This is the turning half of a robot's elbow. A servo drives it, two bearings carry it, and a forearm or a spray lance bolts to it. Heights are from the servo horn's face.

- Horn: four M3 threads, 4.5 deep, on a 14 circle; centring recess 6 across, 1.5 deep.
- Bearings: 20 mm bore, at 0.4 to 4.4 and 11.9 to 15.9; inner ring 22.2 outside. The housing's face is level with the outer one.
- Forearm: seats at 21.9, with a 6 mm centre hole and M4 bolts at ±13.5 by ±5.
- A fixed stop, 7 mm round, stands at radius 23, up to 19.9. It must allow 170° of turn. Midway through that turn it stands square to the forearm's length, along which the bolts are at ±13.5.

Servo stall is 4.5 N m; a blocked hand can add 17 N m of bending. The hub goes in before the servo, which is then fixed from the forearm's side. Ten a year.

Everything here is concentric, so the hub is turned from 6061-T6 bar in one piece.

A journal of 20.008 mm is a light press in both bearings. A 22.2 mm collar, 1 mm high, rests on the inner ring of the outer bearing and keeps the flange off the housing. The flange is 49 mm across and 5 thick. Short 5.96 mm pilots centre the horn at one end and the forearm at the other.

Four M3 screws run the hub's length into the horn. Their heads are sunk 5.5 mm, so the forearm seats flat over them. At stall each takes 4.5 / (4 × 0.007) = 161 N.

With those four holes the journal keeps about 690 mm³, so 17 N m gives 25 MPa.

The flange's rim has a notch down to radius 19. Its ends meet the 7 mm stop after 170°. That leaves 2.6 mm of metal to the M4 threads.

CAD program (OpenSCAD, mm):

```openscad
// Elbow hub.
// Is pressed into its bearings first; the servo's horn is then screwed to it from outside, and forearm or lance bolted to its flange.
// The ends of the notch in its rim meet the stop screw, so a forearm without power doesn't hang on the servo's own end.
// z = 0 is the housing's face on the servo's ears, 14.1 below the horn's face; z points to the forearm.

$fn = 96;
eps = 0.01;

ELBOW_RANGE = [-105, 65];
CLEAR = 3.4;  // for M3
LEAD_IN = 0.5;
SLIP = 0.02;  // off a shaft that slides into its bore
SHAFT_GRIP = 0.008;  // on a shaft under its bearing: k5 to m5
BEARING_BORE = 20;  // 6704
BEARING_INNER_RING = 22.2;
SERVO_EAR_T = 2.5;
HORN_FACE = 16.6;
HORN_PCD = 14;
HORN_RECESS = 6;
PILOT_L = 1.2;
ELBOW_BLOCK_H = 30;
ELBOW_HUB_D = 49;
ELBOW_HUB_Z = 31;
ELBOW_FACE = 36;
ELBOW_PILOT = [6, 2.5];  // diameter, length
ELBOW_SINK = [6, 5.5];  // diameter, depth
ELBOW_STOP_R = 23;
ELBOW_STOP_HEAD = 7;
ELBOW_STOP_SLOT = 8;
ELBOW_BOLTS = [27, 10];  // along the forearm and across it
ELBOW_BOLT_D = 4;
CHAMFER = 0.3;

HORN_PILOT_R = HORN_RECESS / 2 - SLIP;
HORN_Z = HORN_FACE - SERVO_EAR_T;  // the horn's face, from the housing's face on the servo's ears
ELBOW_HALF = (ELBOW_RANGE[1] - ELBOW_RANGE[0]) / 2;
ELBOW_WAY_HALF = ELBOW_HALF - (ELBOW_STOP_SLOT - ELBOW_STOP_HEAD) / 2 / ELBOW_STOP_R * 180 / PI;
HUB_SEAT = (BEARING_BORE + SHAFT_GRIP) / 2;
HUB_COLLAR = BEARING_INNER_RING / 2;
HUB_PILOT = ELBOW_PILOT[0] / 2 - SLIP;
HUB_R = ELBOW_HUB_D / 2;
HUB_TOP = ELBOW_FACE + ELBOW_PILOT[1];

ELBOW_HUB_PROFILE = [
    [0, HORN_Z - PILOT_L],
    [HORN_PILOT_R - CHAMFER, HORN_Z - PILOT_L],
    [HORN_PILOT_R, HORN_Z - PILOT_L + CHAMFER],
    [HORN_PILOT_R, HORN_Z],
    [HUB_SEAT - CHAMFER, HORN_Z],
    [HUB_SEAT, HORN_Z + CHAMFER],
    [HUB_SEAT, ELBOW_BLOCK_H],
    [HUB_COLLAR, ELBOW_BLOCK_H],
    [HUB_COLLAR, ELBOW_HUB_Z],
    [HUB_R - CHAMFER, ELBOW_HUB_Z],
    [HUB_R, ELBOW_HUB_Z + CHAMFER],
    [HUB_R, ELBOW_FACE - CHAMFER],
    [HUB_R - CHAMFER, ELBOW_FACE],
    [HUB_PILOT, ELBOW_FACE],
    [HUB_PILOT, HUB_TOP - LEAD_IN],
    [HUB_PILOT - LEAD_IN, HUB_TOP],
    [0, HUB_TOP],
];

function polar(r, angle) = r * [cos(angle), sin(angle)];

// A slot along an arc, with round ends centred half to either side of middle.
module arc_slot(r, width, middle, half, steps = 48) {
    a = middle - half;
    c = middle + half;
    polygon([
        for (k = [0:steps]) polar(r + width / 2, a + 2 * half * k / steps),
        for (k = [1:steps - 1]) polar(r, c) + polar(width / 2, c + 180 * k / steps),
        for (k = [0:steps]) polar(r - width / 2, c - 2 * half * k / steps),
        for (k = [1:steps - 1]) polar(r, a) + polar(width / 2, a + 180 + 180 * k / steps),
    ]);
}

// A hole down from the current place.
module drilled(d, depth) {
    translate([0, 0, -depth])
        cylinder(d = d, h = depth + eps);
}

module elbow_hub() {
    difference() {
        rotate_extrude()
            polygon(ELBOW_HUB_PROFILE);

        // notch for the stop screw
        translate([0, 0, ELBOW_HUB_Z - eps])
            linear_extrude(ELBOW_FACE - ELBOW_HUB_Z + 2 * eps)
                arc_slot(ELBOW_STOP_R, ELBOW_STOP_SLOT, 180, ELBOW_WAY_HALF);

        // horn screws
        for (angle = [0:90:270])
            rotate([0, 0, angle])
                translate([HORN_PCD / 2, 0, ELBOW_FACE]) {
                    drilled(ELBOW_SINK[0], ELBOW_SINK[1]);
                    drilled(CLEAR, ELBOW_FACE - HORN_Z + eps);
                }

        // threads for the forearm's bolts, plain at their major diameter
        for (x = [-1, 1], y = [-1, 1])
            translate([x * ELBOW_BOLTS[1] / 2, y * ELBOW_BOLTS[0] / 2, ELBOW_FACE])
                drilled(ELBOW_BOLT_D, ELBOW_FACE - ELBOW_HUB_Z + eps);
    }
}

elbow_hub();
```
